- Left half of the first segment in a toy dinosaur's swaying tail. A right half meets it on the upright centre plane.
- Datum: hinge axis to the torso, at mid-height of the torso's socket; x rearward.
- Torso: two level shelves, 56.9 mm apart and 2.3 mm thick, with 12.5 mm holes on the hinge axis. Its rim is 74 mm wide and ends at x 10.6.
- Next segment: its hinge is at x 56, 8.6 mm lower. It enters with a nose 51.5 mm tall, with 12 mm pegs standing out 4.5 mm above and below. Its rim starts at x 71.
- Tail's end: a cone, thickest 59.5 mm below the datum.
- Both hinges swing freely by 7.5° each way and need a firm stop.
- A 90 N rearward pull on the tail must not part it.
- Knocks at −10 °C; 30,000 a year.

Each hinge has to go together without a separate pin, so the halves form it as they close. At the front, a nose 56 mm tall fits between the torso's shelves. Hollow pegs, 12 mm across and 4.5 mm long, stand in the holes with 0.5 mm of play. The tail drops toward its end, so the lower peg takes most of a pull there. With the shelves' middles 59.2 mm apart, 90 N at the end cone puts 45 + 90 × 59.5/59.2 = 135 N on that peg, or 135/(12 × 2.3) = 4.9 MPa on its shelf. PP yields at about 25 MPa, so it holds. At the rear, two shelves with half-round bearings close round the next segment's pegs.

The rims can't be the stops. With a gap to the torso of 37 × tan 7.5° = 4.9 mm at the flank, they would meet at the end of the swing, and that traps fingers: the gap on the other flank opens to 9.7 mm, enough for a child's finger, and shuts to nothing on the way back. So the front rim stands 13 mm further back, at x 28.4, and the gap is 17.9 mm. A swing of 7.5° leaves 13 mm of it. The pegs' play and the stops' clearance can let the tail reach about 9°, which closes 37 × tan 9° = 5.9 mm and still leaves 12 mm; a rim set back by only 12 mm would leave 11 mm. The nose runs on to x 37 to join the rim, and the stud and the fin start behind it. The slit round each nose opens to about 4 mm, too narrow for a finger.

The stops are inside the sockets. At 7.5° the next nose's front corner comes 2.35 mm forward, and the pegs' play adds 0.25 mm, so a plate in this half stands 2.6 mm ahead of it. The corner is only 18 mm from the hinge axis, where the rim's flank is at 34 mm, so the stop takes about twice the force that the rims would. A brace carries it to the front wall. Whether the stop holds a sideways knock at −10 °C has still to be tried on the first mouldings.

Three neighbours have to follow. The right half's designer is asked for the same rim, nose and stop. The next segment's is asked to move its rim back by 13 mm, from x 71 to x 84, with its stud and fin behind it and its nose lengthened to join. The torso's is asked for a braced plate on each side, 10.3 mm ahead of the datum and 7.5 mm below it, which is 2.8 mm ahead of this nose's front corners; without them the front hinge has no stop.

The piece is moulded in PP with 2 mm walls. It must be an impact copolymer, as plain PP turns brittle near 0 °C. One boss takes a screw from the right half, and a small hole in the nose takes that half's pin. Together they keep the halves, and so the split pegs, in line.

The model, in FreeCAD:

```python
"""Tail 1 left.

Drawn lying down, in the whole toy's coordinates: x rearward, y up, z to the left from the centre plane.
The brief's datum is at x 615, y 194.5.
"""

import math
import FreeCAD as App
import Part
from FreeCAD import Vector

THIN_WALL = 2.0
RIB = 1.8
DRAFT = 2.5
LINE_W, LINE_DEEP = 1.6, 0.6  # the raised line on the flank: its width, and how far it stands out
SCREW_PILOT, SCREW_BOSS = 2.2, 5.8
TAIL = ((628, 143, 246, 37), (684, 139, 233, 34), (741, 135, 216, 30), (796, 131, 201, 26), (840, 127, 185, 22), (875, 125, 172, 19), (908, 122, 163, 16))
TAIL_SWING = (7.5, 7.5, 7.5, 7.5, 8, 8, 8)
RIM_BACK, STOP_GAP = 13, 2.6  # how far the front rim is set back, so that it catches no finger; how far a stop stands ahead of the next nose's corner
PIVOTS, PEGS, PEG_L, NOSE_SHARE = (615, 671, 729, 785, 829.5, 865, 898.5), (12, 12, 11, 10, 9, 9, 8), 4.5, 0.56  # x of each hinge, and its pegs
TAIL_MARK = ((0.42, 0.72), (0.38, 0.58), (0.45, 0.56), (0.42, 0.44))  # on each flank, in shares of the segment's length and height
FLOOR, SKY, FAR = -7, 400, 1500


def tan(angle):
    return math.tan(math.radians(angle))


def polar(radius, angle, about):
    return about + Vector(math.cos(math.radians(angle)), math.sin(math.radians(angle)), 0) * radius


def pairs(items):
    return [(a, b) for k, a in enumerate(items) for b in items[k + 1:]]


def normal(a, b):
    """The unit vector to the left of the way from a to b, seen from above."""
    return Vector(a.y - b.y, b.x - a.x, 0).normalize()


def solid_of(loops):
    shell = Part.makeCompound([Part.Face(Part.makePolygon([*loop, loop[0]])) for loop in loops])
    shell.sewShape()
    solid = Part.Solid(shell.Shells[0])
    if solid.Volume < 0:
        solid.reverse()
    return solid


def trimmed(planes):
    """The face that is left of each plane (normal, distance) when all the others have trimmed it."""
    loops = []
    for k, (n, d) in enumerate(planes):
        u = n.cross(Vector(1, 0, 0) if abs(n.x) < 0.8 else Vector(0, 1, 0)).normalize()
        v = n.cross(u)
        loop = [n * d + (u * a + v * b) * (2 * FAR) for a, b in ((1, 1), (-1, 1), (-1, -1), (1, -1))]
        for j, (m, e) in enumerate(planes):
            if j != k:
                kept = []
                for p, q in zip(loop, loop[1:] + loop[:1]):
                    s, t = m.dot(p) - e, m.dot(q) - e
                    if s <= 0:
                        kept.append(p)
                    if s * t < 0:
                        kept.append(p + (q - p) * (s / (s - t)))
                loop = kept
        loop = [p for p, q in zip(loop, loop[1:] + loop[:1]) if (p - q).Length > 1e-7]
        loops.append(loop if len(loop) > 2 else [])
    return loops


def facet_planes(corners):
    """The facets that span the corners, and drafted sides that fall from their outline."""
    found = []
    for k, a in enumerate(corners):
        for b, c in pairs(corners[k + 1:]):
            n = (b - a).cross(c - a)
            if abs(n.z) > 1e-6:
                size = n.Length
                n = (n if n.z > 0 else n * -1).normalize()
                if n.z > 1.5 * tan(DRAFT) and all(n.dot(p - a) < 1e-6 for p in corners):
                    found.append((-size, n.x, n.y, n.z))
    normals = [Vector(x, y, z) for _, x, y, z in sorted(found)]
    for a, b in pairs(corners):
        for out in (normal(b, a), normal(a, b)):
            if all(out.dot(p - a) < 1e-6 for p in corners):
                normals.append(Vector(out.x, out.y, tan(DRAFT)).normalize())
    kept = []
    for n in normals:
        if all(n.dot(m) < math.cos(math.radians(4)) for m in kept):
            kept.append(n)
    return [(n, max(n.dot(p) for p in corners)) for n in kept]


def facets(corners, wall, edge):
    """An armour block: flat facets over its corners, drafted sides down to the floor, and its outer edges broken."""
    planes = [(n, d - wall) for n, d in facet_planes(corners)]
    base = [(Vector(0, 0, -1), -FLOOR)]
    if edge and wall <= 0:
        faces = [(n, d, loop) for (n, d), loop in zip(planes, trimmed(planes + base)) if loop]
        for (n, _, loop), (m, e, _) in pairs(faces):
            shared = [p for p in loop if abs(m.dot(p) - e) < 1e-6]
            if len(shared) == 2 and (shared[0] - shared[1]).Length > 4 * edge and n.dot(m) < math.cos(math.radians(24)):
                c = (n + m).normalize()
                planes.append((c, c.dot(shared[0]) - edge * math.sqrt(1 - c.dot(n) ** 2)))
    return solid_of([loop for loop in trimmed(planes + base) if loop])


def inset(outline, by):
    """An outline with its sides moved inward."""
    following = [*outline[1:], outline[0]]
    way = math.copysign(1, sum(p.x * q.y - q.x * p.y for p, q in zip(outline, following)))
    moved = []
    for o, p, q in zip([outline[-1], *outline], outline, following):
        a, b = normal(o, p), normal(p, q)
        moved.append(p + (a + b) * (way * by / (1 + a.dot(b))))
    return moved


def slab(outline, z0, z1, draft=0, wall=0):
    """An outline at z0, drawn to z1; with draft it narrows on the way."""
    rings = [[p + Vector(0, 0, z) for p in inset(outline, wall + abs(z - z0) * tan(draft))] for z in (z0, z1)]
    sides = [[rings[0][k - 1], rings[0][k], rings[1][k], rings[1][k - 1]] for k in range(len(outline))]
    return solid_of([*rings, *sides])


def rect(x0, x1, y0, y1):
    return [Vector(x0, y0, 0), Vector(x1, y0, 0), Vector(x1, y1, 0), Vector(x0, y1, 0)]


def strip(a, b, width):
    """The outline of a rib from a to b."""
    n = normal(a, b) * (width / 2)
    return [a + n, a - n, b - n, b + n]


def stroke(line, width):
    """The outline of a stroke along a broken line."""
    normals = [normal(a, b) for a, b in zip(line, line[1:])]
    mitres = [(a + b) * (width / 2 / (1 + a.dot(b))) for a, b in zip([normals[0], *normals], [*normals, normals[-1]])]
    return [p + m for p, m in zip(line, mitres)] + [p - m for p, m in zip(line[::-1], mitres[::-1])]


def post(at, d, z0, z1, draft):
    """A round boss, pin or hole, d across at z0; with draft it narrows toward z1."""
    length = z1 - z0
    return Part.makeCone(d / 2 - length * tan(draft), d / 2, length, at + Vector(0, 0, z1), Vector(0, 0, -1))


def rod(x, y0, y1, d):
    """A round pin or hole along Y that lies in the seam, and stands a hair proud of it."""
    return Part.makeCylinder(d / 2, abs(y1 - y0), Vector(x, max(y0, y1), 0.02), Vector(0, -1, 0))


def stud(at, d, z, high, deep):
    """A domed rivet head, d across and `high` above z, on a stalk that reaches `deep` down."""
    r = d / 2
    top, rim = Vector(0, 0, z + high), Vector(r, 0, z)
    dome = Part.Arc(top, Vector(r * 0.7, 0, z + high * 0.66), rim).toShape()
    stalk = Part.makePolygon([rim, Vector(r + deep * tan(3), 0, z - deep), Vector(0, 0, z - deep), top])
    head = Part.Face(Part.Wire([dome, *stalk.Edges])).revolve(Vector(0, 0, 0), Vector(0, 0, 1), 360)
    head.rotate(Vector(0, 0, 0), Vector(0, 0, 1), 90)  # the surface's seam faces up the flank, where the stalk is buried
    head.translate(at)
    return head


def height(shape, at):
    """How high a shape is over a point."""
    line = Part.makeLine(at + Vector(0, 0, -100), at + Vector(0, 0, 100))
    return max(v.Z for v in shape.common(line).Vertexes)


def screw_boss(room, at, end):
    """A boss that reaches from the wall to `end`, and its pilot hole."""
    roof = min(height(room, polar(SCREW_PILOT / 2, a, at)) for a in (10, 130, 250))
    return post(at, SCREW_BOSS, end, roof + 25, -0.6), post(at, SCREW_PILOT + 0.1, end - 1, min(roof, end + 10.5 * SCREW_PILOT), 0.55)


def rib(a, b, z0, z1, thick=RIB):
    """A rib whose free edge is at z0."""
    return slab(strip(a, b, thick - 0.4), z0, z1, -0.55)


def tail_section(x, bottom, top, half, share=1):
    """Corners of the tail's section: a flat back, a steep flank, a chine with the stud, a flat belly."""
    mid, high = (bottom + top) / 2, (top - bottom) * share
    return [Vector(x, mid + high * up, half * share * out) for up, out in ((0.48, 0.42), (-0.13, 1), (-0.42, 0.66), (-0.485, 0.4))]


def tail_gap(k):
    """Half of what the swing closes between the rims at the flanks."""
    return TAIL[k][3] * tan(TAIL_SWING[k]) / 2


def tail_nose(k, wall):
    """The smaller end of a segment, which nests in the one ahead."""
    x, *section = TAIL[k]
    return facets([*tail_section(PIVOTS[k] - PEGS[k] / 2 - 1.5, *section, NOSE_SHARE), *tail_section(x + RIM_BACK + 11, *section, NOSE_SHARE)], wall, 0.8)


def nose_ends(k):
    """Heights of the nose's belly and back at the seam."""
    _, bottom, top, half = TAIL[k]
    mid, high, rise = (bottom + top) / 2, (top - bottom) * NOSE_SHARE, half * NOSE_SHARE * 0.41 * tan(DRAFT)
    return mid - 0.485 * high - rise, mid + 0.48 * high + rise


def tail_socket(k):
    """What takes the next nose: the window, two shelves, and their bearings for the pegs."""
    x, (low, high) = TAIL[k][0], nose_ends(k)
    shelves = [slab(rect(PIVOTS[k] - 1.1 * PEGS[k], x + 5, z, z + way * 2.3), FLOOR - 1, 60, -0.6, 0.1) for z, way in ((low - 0.1, -1), (high + 0.4, 1))]
    return tail_nose(k, -2.2), shelves, rod(PIVOTS[k], low - PEG_L - 0.3, high + PEG_L + 0.3, PEGS[k] + 0.5)


def tail_stop(k):
    """What the next nose's widest front corner meets at the end of its swing: a plate, and a brace from it to the front wall."""
    corner = tail_section(PIVOTS[k] - PEGS[k] / 2 - 1.5, *TAIL[k][1:], NOSE_SHARE)[1]
    middle = Vector(corner.x - STOP_GAP - 0.8, corner.y, 0)  # the plate's middle
    z = corner.z - 9
    return [rib(middle - Vector(0, 9, 0), middle + Vector(0, 9, 0), z, 40), rib(middle, middle - Vector(17, 0, 0), z, 40, 2.2)]


def tail_pegs(k, wall):
    """The larger ones are hollow."""
    x, (low, high) = PIVOTS[k], nose_ends(k)
    return [rod(x, y - way * (1.5 + wall), y + way * (PEG_L - wall), PEGS[k] - 2 * wall) for y, way in ((low, -1), (high, 1)) if not wall or PEGS[k] > 9]


def tail_fix(k):
    """Where the screw is, and the height at which its boss ends."""
    (x0, bottom, top, half), x1 = TAIL[k], TAIL[k + 1][0]
    return Vector((x0 + x1) / 2 - 6, bottom + 0.45 * (top - bottom), 0), max(half - 22, 0)


def tail_shape(k, wall):
    (x0, bottom, top, half), (x1, bottom1, top1, half1) = TAIL[k : k + 2]
    x0 += RIM_BACK  # the stud, the fin and the line move back with the rim
    length, high, rear = x1 - x0, top - bottom, x1 - tail_gap(k + 1)
    block = [*tail_section(x0 + tail_gap(k), bottom, top + 1.5, half + 1), *tail_section(rear, bottom1 - 1.5, top1, half1)]
    shape = facets(block, wall, 0.9)
    fin = [(0.16, -3, 0.2), (0.4, 0.135 * high, 0.15), (0.68, 0.21 * high, 0.14), (0.78, 0.18 * high, 0.14), (0.84, -3, 0.2), (0.3, -9, 0.24), (0.75, -9, 0.24)]
    fin = [Vector(x0 + t * length, top + (top1 - top) * t + up, max(out * half, 4.2)) for t, up, out in fin]
    shape = shape.fuse(facets(fin, wall, 0.9))
    at = Vector(x0 + 0.1 * length + 7, bottom + 0.255 * high, 0)
    shape = shape.fuse(stud(at, 0.07 * high + 5 - 2 * wall, 0.88 * half - wall, 0.04 * high + 2.4 - wall / 2, 0.3 * half))
    if not wall:
        line = [Vector(x0 + t * length, bottom + up * high, 0) for t, up in TAIL_MARK]
        shape = shape.fuse(slab(stroke(line, LINE_W), 0, 60).common(facets(block, -LINE_DEEP, 0)))
    return shape.fuse([tail_nose(k, wall), *tail_pegs(k, wall)]).removeSplitter()


def tail_room(k):
    """The hollow of a left half, less all that stands in it."""
    inside, (low, high) = tail_shape(k, THIN_WALL), nose_ends(k)
    boss, pilot = screw_boss(inside, *tail_fix(k))
    x, y = PIVOTS[k], (low + high) / 2
    dowel = Vector(x, y, 0)  # a pin in the nose keeps the halves in line
    window, shelves, bearings = tail_socket(k + 1)
    room = inside.fuse(window).cut(shelves + tail_stop(k + 1)).fuse(bearings)
    ribs = [
        rib(Vector(x, low - PEG_L, 0), Vector(x, high + PEG_L, 0), FLOOR - 1, 40),
        rib(dowel, Vector(x - 10, y, 0), FLOOR - 1, 40, 3),
    ]  # brace the pin and the pegs
    room = room.cut([boss, *ribs, post(dowel, 5.4, FLOOR - 1, 40, -0.6)])
    return room.fuse([pilot, post(dowel, 3.15, -1, min(height(inside, dowel), 14), 0.55)])


skin = tail_shape(0, 0)
below = Part.makeBox(2 * FAR, 2 * FAR, SKY, Vector(-FAR, -FAR, -SKY))

result = skin.cut(below).cut(tail_room(0)).removeSplitter()
Part.show(result)
```
